The top of our silicon furnace is closed by a felt disc, and this ring carries it. It must also keep felt dust out of the open crucible below.

Zero is the top face of the furnace wall, 980 mm outside. The wall has a recess in that face, 962 mm across and 16 mm deep, open inward to a 940 mm bore. The crucible's rim, 762 mm across, rises to 45 mm below zero.

The felt is 70 mm thick with a 704 mm bore; its underside lies at 15 mm. A heat shield slides through the middle, 650 mm across. When landed it widens from 651 mm at zero to 675 mm at 85 mm, and may sit 3 mm off centre. It rests on the felt between 952 and 980 mm diameter with 830 N.

The parts are hot, in argon and silicon monoxide at 20 mbar. The ring comes off upward after each run, no fastener undone. Make 100 a year.

A flat graphite plate, 15 mm thick, spans from the wall inward under the felt. The shield's 830 N comes down almost straight over the wall, so the inner part of the plate carries little more than the felt.

The bore is 680 mm. That gives the sliding shield 15 mm on each side and still roofs the crucible's rim.

A collar with a 10 mm wall stands 40 mm above the plate, inside the felt's bore, and holds back its dust. At the collar's top the landed shield is 666.5 mm across, so 6.7 mm stays free. A collar as tall as the felt would leave 2.5 mm, and a shield 3 mm off centre would hit it.

Below, a rim 960 mm across and 15 mm deep drops into the wall's recess with 1 mm to spare each way. It centres the ring, and weight holds it.

I turn it from a hollow billet, because most of a solid one would be cut away, then purify and bake it.

CAD program (OpenSCAD, mm):

```openscad
// Cover ring.

$fn = 360;

STEP_D = 980;
LINER_BORE = 940;
RIM_D = 960;
RIM_H = 15;
// roofs the crucible; its collar keeps felt dust from the melt
RING_BORE = 680;
RING_T = 15;
RING_COLLAR = 40;
COLLAR_WALL = 10;

module ring_profile() {
    // rim
    translate([LINER_BORE / 2, -RIM_H])
        square([(RIM_D - LINER_BORE) / 2, RIM_H + RING_T]);
    // roof
    translate([RING_BORE / 2, 0])
        square([(STEP_D - RING_BORE) / 2, RING_T]);
    // collar
    translate([RING_BORE / 2, 0])
        square([COLLAR_WALL, RING_T + RING_COLLAR]);
}

rotate_extrude()
    ring_profile();
```
